This latch holds a circuit breaker closed against its opening spring, and a small solenoid must be able to release it. 200 a year.

Measure from the pivot, a 32 mm shaft that turns with the latch. The roller to be held is 47 mm in diameter. Its centre is 150 mm behind the pivot, at the same height, and it pushes forward with 13 kN. It runs between cheeks 26 mm apart. Lifting the latch's tip frees it.

Two solenoids, 28 mm to either side of the latch, push rearward with 200 N over 11 mm. Either one acts on an 8 mm cross pin, 120 mm below the pivot and 30 mm in front. A return spring, 12 mm across, presses down with 42 N at 70 mm behind the pivot, its foot 6 mm above it. Rubber buffers, 16 mm across, limit the travel to 13.5°: one 33 mm in front and 69 mm below, one 14 mm behind and 75 mm below.

A hook would have to be dragged out from under 13 kN. I use a prop instead: its end face is an arc of 126.5 mm radius about the pivot. The roller's thrust then passes through the pivot, and lifting the latch doesn't push the roller back.

- **Tip:** 10 mm high, so it holds until it has risen 5 mm. That moves the cross pin by 5 x 120/126.5 = 4.7 mm, well within the solenoid's 11 mm. At rest the return spring costs only 42 x 70/120 = 25 N of its force.
- **Thickness 15 mm:** it passes between the cheeks. The tip is compressed with 13,000/(10 x 15) = 87 MPa, but the line contact with the roller is stressed far more. So the latch is cut from 16MnCr5 plate and case hardened, and its bores and face are finished afterwards.
- **Arm:** it tapers from 22 to 10 mm, which keeps the moving end light. A shallow seat locates the spring.
- **Tail:** 14 mm wide, it carries the cross pin and meets both buffers.

The part in build123d (millimetres):

```python
"""Trip latch. The origin is the pivot; x points to the rear and y up. Holds the breaker closed against 13 kN.
The roller, the shaft's needle bearings and the return spring ask 80 N of a solenoid; once the tip has risen by its bite, the roller throws it clear.
As the breaker closes, the roller is driven a little past its held place. The spring brings the latch back in 10 ms, down the flank of the roller, which then stands past it for 6 ms more at least."""

from math import hypot
from build123d import *

TRIP_ROLLER_R = 23.5
LATCH_T = 15
SPRING_SEAT = 12.5
TRIP_PROP, TRIP_BITE, TRIP_BORE, TRIP_TAIL, TRIP_TAIL_W, TRIP_PIN, TRIP_BAR = 150, 5, 32, (-30, -120), 14, 8, (70, 59)
LATCH_SPRING_L = 50
BAR_FLOOR = 3
HERE = Pos()
REAR = Rot(-90, 0, 0)
CUT = Mode.SUBTRACT


def slot(a, b, w, plane=Plane.XY):
    with BuildSketch(plane) as sketch:
        SlotCenterPoint(((a[0] + b[0]) / 2, (a[1] + b[1]) / 2), b, w)
    return sketch.sketch


def spots(points, z=0):
    return [Pos(x, y, z) for x, y in points]


def boss(d, z0, z1, places=(HERE,), mode=Mode.ADD):
    with Locations(*[p * Pos(0, 0, (z0 + z1) / 2) for p in places]):
        Cylinder(d / 2, abs(z1 - z0), mode=mode)


def drill(d, z0, z1, places=(HERE,)):
    boss(d, z0, z1, places, CUT)


def spring_foot(bar):
    """The foot of the return spring, on the latch's arm; z points up along the spring."""
    return Pos(bar[0], bar[1] - BAR_FLOOR - LATCH_SPRING_L, 0) * REAR


face, hub_r = TRIP_PROP - TRIP_ROLLER_R, TRIP_BORE / 2 + 8
with BuildPart() as piece:
    with BuildSketch() as sketch:
        Polygon((0, -11), (face, -TRIP_BITE), (TRIP_PROP, 0), (face, TRIP_BITE), (0, 11), align=None)
        Circle(face, mode=Mode.INTERSECT)
        add(slot((0, 0), TRIP_TAIL, TRIP_TAIL_W))
        Circle(hub_r)
        fillet([v for v in sketch.vertices() if hypot(v.X, v.Y) < hub_r + 1], 6)
    extrude(amount=LATCH_T / 2, both=True)
    drill(TRIP_BORE, -LATCH_T / 2, LATCH_T / 2)
    drill(TRIP_PIN, -LATCH_T / 2, LATCH_T / 2, spots([TRIP_TAIL]))
    drill(SPRING_SEAT, 0, 5, [spring_foot(TRIP_BAR)])

result = piece.part
```
